Inside a machine's housing, a two-pole circuit breaker faces left and its front pokes out through a window in the end wall. We need the bracket that holds its mounting rail. Take the middle of the rail's back as the datum, seen from the machine's front, with the end wall to the left.

The rail is 35 mm high and 44 mm long and runs front to back, with M3 screws 12 mm either side of the middle. The bracket stands on the back of a vertical steel plate, 28.5 mm in front of the datum. That plate has tapped M4 holes 12.5 mm to the right, 3 and 15 mm below the datum. A cable grommet begins 22.5 mm to the right, and hinge nuts 34 mm above.

The window guides the breaker up and down with 0.5 mm of play. A thumb may push it inward with 30 N. The breaker is wired before the bracket goes in. 800 a year.

A single bend does the job: a leg 52 mm long carries the rail, and a 21 mm foot lies on the plate, just short of the grommet. It is laser-cut from 1.5 mm S235, bent and zinc-plated, so 800 a year need no press tool.

The bracket is 39 mm high. It reaches 18 mm above the datum, which covers the rail, and 21 mm below, which leaves metal round the lower M4 screw.

A 30 N push acts 28.5 mm from the plate and bends the foot with 0.86 N m. At the line of the screws, the two 4.5 mm holes leave 30 mm of sheet: 855 / (30 x 1.5² / 6) = 76 MPa, about a third of the yield strength.

The rail's screws go into M3 clinch nuts, since the sheet itself would hold only three turns of thread. Rail and breaker are thus mounted and wired on the bench. The two foot screws are then driven from behind, with their heads 7 mm clear of the leg.

The model, in build123d:

```python
"""Breaker bracket. The origin lies on the plate's back, 28.5 mm in front of the brief's datum; x points right, y to the rear and z up."""

import math
from build123d import *

def polar(r, angle, centre=(0, 0)):
    return centre[0] + r * math.cos(math.radians(angle)), centre[1] + r * math.sin(math.radians(angle))


SIDES = (-1, 1)  # left, right; or front, rear
SHEET = 1.5
CLEAR = {3: 3.4, 4: 4.5, 5: 5.5, 6: 6.6, 8: 9, 10: 11, 12: 13}  # clearance holes
CLINCH = {3: (4.2, 6.3, 1.5), 4: (5.4, 7.9, 2), 5: (6.4, 8.7, 2), 6: (8.7, 11, 4)}  # hole, body, height
BREAKER, BREAKER_X, BREAKER_SCREWS = (36, 24), -341.5, [(-329, 9), (-329, 21)]
PLATE_T = 6
PLATE_REAR = SHEET + PLATE_T


def front(y):
    """Sketches in x and z, seen by the operator."""
    return Plane.XZ.offset(-y)


def side(x):
    """Sketches in y and z, seen from the right."""
    return Plane.YZ.offset(x)


def level(z):
    return Plane.XY.offset(z)


def outline(plane, points):
    """A closed outline through (u, v), or (u, v, corner radius)."""
    with BuildSketch(plane) as sketch:
        Polygon(*[p[:2] for p in points], align=None)
        for p in points:
            if len(p) > 2:
                fillet(sketch.vertices().sort_by_distance((*p[:2], 0))[0], p[2])
    return sketch.sketch


def folded(plane, t, points):
    """The section of a bent sheet that lies to the left of the points; a third number is an inside radius other than t."""
    ways = [math.atan2(b[1] - a[1], b[0] - a[0]) for a, b in zip(points, points[1:])]
    near, far = [], []
    for p, before, after in zip(points, [ways[0], *ways], [*ways, ways[-1]]):
        bend = (after - before + math.pi) % math.tau - math.pi
        across = polar(t / math.cos(bend / 2), math.degrees(before + bend / 2) + 90, p)
        r = p[2] if len(p) > 2 else t
        near.append((*p[:2], r + t * (bend > 0)) if bend else p[:2])
        far.append((*across, r + t * (bend < 0)) if bend else across)
    return outline(plane, near + far[::-1])


def circles(plane, spots, d):
    with BuildSketch(plane) as sketch:
        with Locations(*spots):
            Circle(d / 2)
    return sketch.sketch


def cut(sketch, depth):
    """Cuts into the face that the sketch lies on."""
    extrude(sketch, amount=-depth, mode=Mode.SUBTRACT)


def drill(plane, spots, d, depth):
    cut(circles(plane, spots, d), depth)


with BuildPart() as part:
    extrude(folded(level(-21), SHEET, [(0, 52), (0, 0), (21, 0)]), amount=39)
    drill(front(0), [(x - BREAKER_X, z - BREAKER[1]) for x, z in BREAKER_SCREWS], CLEAR[4], SHEET)
    drill(side(SHEET), [(BREAKER[0] - PLATE_REAR + s * 12, 0) for s in SIDES], CLINCH[3][0], SHEET)

result = part.part
```
